In a Roots vacuum pump, this rotor takes the motor's torque and drives a second rotor through gears. Sizes in mm from the chamber's middle.

- Iron chamber, 300 long, 163 bore. The second two-lobed rotor turns oppositely, 1:1, 102 away.
- Together they displace at least 1,000 m³/h at 2,900 rpm, and their lobes never touch anything, even 100 K hotter than the chamber.
- Both ends: a seal sleeve, 35 outside, starts at 151.
- Bearings of 30 bore: drive end, fixed, 177 to 193; gear end, sliding, 168.5 to 187.5.
- Hubs of 28 bore follow: the gear to 227, a coupling wheel to 251. A 4 mm washer and an M25 × 1.5 nut, 12 long, clamp each.
- The motor's hub has an 18 bore from 270 to 280 at the drive end. The rotor carries it only while the motor is off.
- 9.9 N m enters at the coupling; half leaves through the gear.
- 800 a year; oxygen-rich gas, no lubricant.

Two lobes fill about 9,300 of the bore's 20,870 mm², so the pair moves 2 × 11,570 × 300 mm³ = 6.9 L a turn, or 1,200 m³/h.

Heat sets the gaps. At 100 K the rotor grows 0.09 mm in radius, so its tips clear the bore by 0.18. It also grows 0.33 mm in length, away from the fixed bearing. I leave 0.12 mm at the drive end and 0.43 at the gear end. An aluminium rotor would grow 0.69 and touch. Each waist follows the path of the other rotor's lobe, with 0.36 mm between them.

Lobes and shafts are one ductile iron casting, which is turned and profiled; the journals are ground. A 50 mm hole through each lobe removes 8 kg in all and leaves a 12 mm wall at the tip.

Both hub seats have an 8 mm key seat, 25 long; the coupling's key takes 9.9 / 0.014 = 710 N. A 17 mm nose ends the shaft and stands 0.5 mm clear in the motor's hub all round.

The model, in CadQuery:

```python
"""Driving rotor."""

from math import cos, radians, sin, sqrt, tan
import cadquery as cq

CENTRES = 102
PITCH_R = CENTRES / 2
M25_FINE = (25, 1.5)
STATOR_END_AT = 150
BORE_R = 81.5
TIP_GAP, FIXED_GAP, FREE_GAP = 0.18, 0.12, 0.43  # the free end lets a rotor run 100 K hotter than the stator
LOBE_HOLE = 50
BEARING_BORE = 30
HUB_BORE = 28
FIT = 0.02
PRESS = 0.01
JOURNAL = BEARING_BORE + PRESS
SHOULDER_AT = 151
BEARING_AT = 168.5
SLEEVE_OD = 35
BEARING_W = 19
FIXED_BEARING_AT = 177
FIXED_W = 16
HUB_AT = BEARING_AT + BEARING_W
DRIVE_HUB_AT = FIXED_BEARING_AT + FIXED_W
WASHER_T, NUT_W, RELIEF, CENTRE_DEPTH = 4, 12, 1.25, 5
KEY_W = 8
KEY_H = 7
KEY_LENGTH = 25
KEY_SINK = 4
KEY_AT = 208
GEAR_LENGTH = 39.5
COUPLING_AT = 256
COUPLING_GAP = 2
IMPELLER_AT = COUPLING_AT + COUPLING_GAP / 2
RUNNER_HUB_END_AT = IMPELLER_AT - COUPLING_GAP - WASHER_T
STEADY_END_AT = 280
STEADY_BORE = 18
STEADY_PLAY = 1


def polar(r, angle):
    return cq.Vector(r * cos(radians(angle)), r * sin(radians(angle)), 0)


def turned(points):
    """Revolves an (r, z) section about z."""
    return cq.Workplane("XZ").polyline(points).close().revolve(360, (0, 0, 0), (0, 1, 0))


LOBE_CENTRE = (BORE_R**2 - PITCH_R**2) / (2 * BORE_R - sqrt(2) * PITCH_R)
LOBE_R = BORE_R - LOBE_CENTRE


def lobe_section(plane, gap=TIP_GAP):
    """Two round lobes; each waist is the envelope of the other rotor's lobe. All lies one gap inside the rolling form."""
    waist = []
    for angle in range(45, 136, 3):
        pitch_point = polar(PITCH_R, angle)
        other = pitch_point * 2 + polar(LOBE_CENTRE, 2 * angle + 90)
        waist.append(other + (pitch_point - other).normalized() * (LOBE_R + gap))
    section = plane
    for s in (1, -1):
        section = section.spline([p * s for p in waist]).threePointArc((s * (gap - BORE_R), 0), waist[0] * -s)
    return section.close().pushPoints([(LOBE_CENTRE, 0), (-LOBE_CENTRE, 0)]).circle(LOBE_HOLE / 2)


def shaft_end(hub_at, hub_end, steady=False):
    """(r, z) of one shaft end: shoulder, journal, hub seat, relief and thread. The steady is a nose on which the drive hub rests while the motor is off."""
    seat, thread, tip = (HUB_BORE - FIT) / 2, M25_FINE[0] / 2, hub_end + WASHER_T + NUT_W + 2
    points = [(0, 0), (SLEEVE_OD / 2, 0), (SLEEVE_OD / 2, SHOULDER_AT), (JOURNAL / 2, SHOULDER_AT), (JOURNAL / 2, hub_at - 1.5), (seat, hub_at - 0.5),
              (seat, hub_end + 1.5), (seat - 0.5, hub_end + 2), (thread - RELIEF, hub_end + 2), (thread - RELIEF, hub_end + 5), (thread, hub_end + 5),
              (thread, tip - 1), (thread - 1, tip)]
    end = tip
    if steady:
        r, end = (STEADY_BORE - STEADY_PLAY) / 2, STEADY_END_AT - STEADY_PLAY
        points += [(r, tip), (r, end - 0.5), (r - 0.5, end)]
    return points + [(CENTRE_DEPTH * tan(radians(30)), end), (0, end - CENTRE_DEPTH)]  # centre holes


def rotor(drive_end):
    gear_end = shaft_end(HUB_AT, HUB_AT + GEAR_LENGTH)
    lobes = lobe_section(cq.Workplane("XY", origin=(0, 0, FIXED_GAP - STATOR_END_AT))).extrude(2 * STATOR_END_AT - FIXED_GAP - FREE_GAP)
    return lobes.union(turned(gear_end)).union(turned([(r, -z) for r, z in drive_end]))


key_seats = (
    cq.Workplane("XZ", origin=(0, HUB_BORE / 2 - KEY_SINK, 0))
    .pushPoints([(0, KEY_AT), (0, -KEY_AT)])
    .slot2D(KEY_LENGTH, KEY_W, 90)
    .extrude(-KEY_H)
)

result = rotor(shaft_end(DRIVE_HUB_AT, RUNNER_HUB_END_AT, steady=True)).cut(key_seats)
```
